The rear half of a robot's head closes it between two uprights whose inner faces are 394 mm apart, and carries two buttons. With x behind the wheel axle, z above the floor and y from the middle, it meets the front half on a plane through (−7, 1,017) and (117, 1,236). M4 screws hold it to steel lips at (112, 1,080) and (137, 1,124), y ±184, where its surface leans back 30 degrees. An emergency stop with a 16 mm thread and a 32 mm head must face level to the rear at z 1,133 on the centre line, and a smaller button of the same thread 55 mm beside it; they reach 34 mm inside. Staff strike the stop in a hurry. It may not stand out beyond x 254. Indoors, wiped daily, 200 a year.

The difficulty is a button that must face level on a back that leans 30 degrees. A hump solves it: at x 161 the shell has an upright wall, about 200 mm wide, that takes both buttons. At the stop's height this wall lies some 19 mm behind the leaning surface, which also gives the switches room. The 32 mm head still ends well within the limit.

The shell is vacuum-formed in white ABS with a 3 mm wall, which suits a large skin at 200 a year. It has to draw off its tool toward the parting plane, so the hump's sides have 8 degrees of draft. That way runs forward and 29 degrees up, so even a level underside would draw; it slopes by 26 degrees to open the corner under the wall to 116, which strains the sheet less. The hump's edges are rounded by 10 mm, which limits how far the sheet thins there and spreads the stress of a blow.

It stops 0.6 mm short of each upright and 0.3 mm short of the parting plane. The holes, 16.2 mm for the buttons and 4.5 mm for four screws, are drilled in a jig after forming.

CAD program (CadQuery, mm):

```python
"""Head back. The origin lies on the parting plane, at x -7 and z 1017 of the robot; here x runs up that plane, and z out of it to the front."""

import math
import cadquery as cq

SIDES = (-1, 1)  # left, right
CLEAR = {3: 3.4, 4: 4.5, 5: 5.5, 6: 6.6, 8: 8.4, 10: 10.5}  # clearance holes
WALL = 3  # all formed ABS covers
SEAM = 0.3
FRONT_X, REAR_X = -19, 91
KNEE_Z, LEAN, KNEE_R = 1068, 35.5, 110
NAPE_Z, NAPE_LEAN, NAPE_R = 1044, 30, 90
HEAD_LENGTH, CROWN_R, CROWN_BACK, TIP_R = 229, 170, 22, 13
INNER_Y = 197
COVER_EDGE = 6
CHIN_Z = 1005
CHIN_R = 12
HUMP_X, HUMP_Z, HUMP_EDGE, HUMP_SLOPE = 161, 1081, 10, 26
HUMP_HALF, HUMP_DRAFT = 100, 8
STOP_Z = 1133
STOP_HOLE = 16.2
RELEASE_Y = 55
CORE_FACE = INNER_Y + WALL
LIP_SCREWS = (42, 93)
LIP_SCREW = 16
HEAD_HALF = INNER_Y - 2 * SEAM


def tan(angle):
    return math.tan(math.radians(angle))


def sin(angle):
    return math.sin(math.radians(angle))


def cos(angle):
    return math.cos(math.radians(angle))


HEAD = cq.Plane((FRONT_X, 0, KNEE_Z), (sin(LEAN), 0, cos(LEAN)), (-cos(LEAN), 0, sin(LEAN)))
NAPE = cq.Plane((REAR_X, 0, NAPE_Z), (sin(NAPE_LEAN), 0, cos(NAPE_LEAN)), (cos(NAPE_LEAN), 0, -sin(NAPE_LEAN)))
CHIN_CENTRE = cq.Vector(FRONT_X + CHIN_R, 0, CHIN_Z + CHIN_R)
TIP_CENTRE = HEAD.toWorldCoords((HEAD_LENGTH - CROWN_R + math.sqrt((CROWN_R - TIP_R) ** 2 - (CROWN_BACK - TIP_R) ** 2), 0, -TIP_R))
PARTING = cq.Plane(CHIN_CENTRE, TIP_CENTRE - CHIN_CENTRE, (TIP_CENTRE - CHIN_CENTRE).cross(cq.Vector(0, 1, 0)))  # between the head's shells
PARTED = cq.Location(PARTING).inverse  # from the robot's frame into that of the head's shells
STOP = cq.Plane((HUMP_X, 0, STOP_Z), (0, 1, 0), (1, 0, 0))
BACK_SCREWS = [(u, s * (CORE_FACE - LIP_SCREW)) for s in SIDES for u in LIP_SCREWS]  # on the nape


def side_view(plane, x, z):
    point = plane.toWorldCoords((x, 0, z))
    return point.x, point.z


def frame_outline(inset, foot, half):
    """The frame from the side: upright, knee, slanted head and crown."""
    knee = (FRONT_X + inset, KNEE_Z - inset * tan(LEAN / 2))
    nape = (REAR_X - inset, NAPE_Z + inset * tan(NAPE_LEAN / 2))
    centre = side_view(HEAD, HEAD_LENGTH - CROWN_R, -CROWN_BACK)
    side = cq.Workplane("XZ", origin=(0, half, 0))
    crown = side.moveTo(*centre).circle(CROWN_R - inset).extrude(2 * half)
    return (
        cq.Workplane("XZ", origin=(0, half, 0))
        .polyline([
            (knee[0], foot),
            (nape[0], foot),
            nape,
            (nape[0] + 300 * sin(NAPE_LEAN), nape[1] + 300 * cos(NAPE_LEAN)),
            (knee[0] + 300 * sin(LEAN), knee[1] + 300 * cos(LEAN)),
            knee,
        ])
        .close()
        .extrude(2 * half)
        .edges(cq.selectors.NearestToPointSelector((knee[0], 0, knee[1])))
        .fillet(KNEE_R - inset)
        .edges(cq.selectors.NearestToPointSelector((nape[0], 0, nape[1])))
        .fillet(NAPE_R + inset)
        .intersect(crown)
        .edges("|Y").edges(">Z")
        .fillet(TIP_R - inset)
    )


def head_body(inset, half):
    """The head between the uprights, with the hump that carries the stop button."""
    side = (
        frame_outline(inset, CHIN_Z + inset, half)
        .edges("|Y").edges("<Z")
        .fillet(CHIN_R - inset)
        .edges("|Y").edges(">X")
        .fillet(COVER_EDGE - inset)
    )
    x, z = HUMP_X - inset, HUMP_Z + inset * tan(45 - HUMP_SLOPE / 2)
    hump = (
        cq.Workplane("XZ", origin=(0, 2 * HUMP_HALF, 0))
        .polyline([(x, z), (x, z + 110), (x - 80, z + 40), (x - 80, z - 80 * tan(HUMP_SLOPE))])
        .close()
        .extrude(4 * HUMP_HALF)
    )
    for s in SIDES:
        flank = cq.Plane(
            origin=(HUMP_X, s * (HUMP_HALF - inset), HUMP_Z),
            normal=cq.Vector(0, s, 0) - HEAD.zDir * tan(HUMP_DRAFT),
        )
        hump = hump.cut(cq.Workplane(flank).rect(600, 600).extrude(300))
    hump = (
        hump.edges()
        .filter(lambda e: any(abs(v.X - x) + abs(v.Z - z) < 0.01 for v in e.Vertices()))
        .fillet(HUMP_EDGE - inset)
    )

    # the seam where the hump meets the head lies on the skins of both
    skins = [side.val().Shells()[0], hump.val().Shells()[0]]

    def on_seam(edge):
        middle = cq.Vertex.makeVertex(*edge.positionAt(0.5).toTuple())
        return all(middle.distance(skin) < 0.01 for skin in skins)

    return side.union(hump).edges().filter(on_seam).fillet(WALL + inset)


front = cq.Workplane(PARTING).workplane(offset=-SEAM).rect(1000, 1000).extrude(500)
buttons = (
    cq.Workplane(STOP)
    .workplane(offset=-2 * WALL)
    .pushPoints([(0, 0), (RELEASE_Y, 0)])
    .circle(STOP_HOLE / 2)
    .extrude(4 * WALL)
)
screws = (
    cq.Workplane(NAPE)
    .workplane(offset=-2 * WALL)
    .pushPoints(BACK_SCREWS)
    .circle(CLEAR[4] / 2)
    .extrude(4 * WALL)
)
back = (
    head_body(0, HEAD_HALF)
    .cut(head_body(WALL, INNER_Y))
    .cut(front)
    .cut(buttons)
    .cut(screws)
)

result = cq.Workplane(obj=back.val().moved(PARTED))
```
